Flat air bladders lift the ears and tail of a plush toy. A fitting is wanted that leads air from a hose into the bladder. Zero is the film's outer face, at the middle of its hole.

- Film: soft PVC, 0.2 mm, with a 4 mm hole. The narrowest bladder has 14 mm free between its edge welds. In every bladder the weld across the end begins 6 mm from the middle of the hole, on the side where the hose leaves.
- Hose: soft PVC, 3 mm bore, 5 mm outside. It runs along the film with its axis 3.8 mm above it.
- Air: 10 kPa; up to 4.5 mL in half a second, both ways.
- It lies in soft cloth against a child's hand, so nothing hard or sharp, and no more than 8 mm high.
- It must stay tight when the cloth is squeezed.
- 300,000 a year.

The film is soft PVC, so the port is too: it can be welded straight to the film, and it feels soft through the cloth. It is injection moulded.

A 10 mm flange, 1.1 mm thick, gives the weld a 3 mm wide band round the hole. It leaves 2 mm to each edge weld of the narrowest bladder and 1 mm to the end weld. A 12 mm flange would give a 4 mm wide band but touch the end weld: both would lie 6 mm from the middle of the hole. A port that sits slightly off would then get its edge under the electrode there, and the bladder could leak. On the flange stands a 5 mm body, 6.3 mm high in all, which turns the air through a right angle into the hose.

The hose goes over a plain tail, 3.6 mm thick and 6 mm long. It stretches by 0.6 mm and is cemented. A barb would gain little on so soft a part.

Two tapered bores meet inside, one from the flange and one from the tail, each formed by a straight pin. The smaller narrows to 1.25 mm. At 9 mL/s air passes it at about 7 m/s, which costs under 0.1 kPa of the 10.

The part in CadQuery (millimetres):

```python
"""Bladder port. An elbow whose flange is welded over the hole in a bladder. The hose is cemented on its plain tail."""

import math
import cadquery as cq

BARB_BORE = 1.4
BARB_LONG = 6
PIN_DRAFT = 0.5
PORT_D = 10  # stays 1 mm clear of the bladder's end weld
PORT_T = 1.1
PORT_BODY_D = 5
PORT_BORE = 2.4
PORT_HOSE_Z = 3.8
PORT_TAIL_D = 3.6


def turned(*points):
    """Revolves the outline (radius, height) about Z."""
    return cq.Workplane("XZ").polyline(points).close().revolve(360, (0, 0, 0), (0, 1, 0))


def bore(mouth, direction, diameter, depth):
    """It narrows from its mouth, along the direction, so that its pin draws."""
    end = diameter / 2 - depth * math.tan(math.radians(PIN_DRAFT))
    return cq.Workplane(obj=cq.Solid.makeCone(diameter / 2, end, depth, cq.Vector(*mouth), cq.Vector(*direction)))


PORT_TAIL = (-PORT_BODY_D / 2 - 0.5, 0, PORT_HOSE_Z)
PORT_BORES = [
    ((0, 0, 0), (0, 0, 1), PORT_BORE, PORT_HOSE_Z + 1),
    ((PORT_TAIL[0] - BARB_LONG, 0, PORT_HOSE_Z), (1, 0, 0), BARB_BORE, BARB_LONG - PORT_TAIL[0] - PORT_BORE / 4),
]

body, top = PORT_BODY_D / 2, PORT_HOSE_Z + PORT_BODY_D / 2
elbow = turned((0, 0), (PORT_D / 2, 0), (PORT_D / 2, PORT_T), (body + 0.4, PORT_T + 0.1), (body, PORT_T + 0.4), (body, top), (0, top))
branch = cq.Workplane("YZ", origin=PORT_TAIL).circle(body - 0.3).extrude(-PORT_TAIL[0])
tail = cq.Workplane("YZ", origin=PORT_TAIL).circle(PORT_TAIL_D / 2).extrude(-BARB_LONG).faces("<X").edges().chamfer(0.2)
elbow = elbow.union(branch).union(tail)
for sizes in PORT_BORES:
    elbow = elbow.cut(bore(*sizes))

result = elbow
```
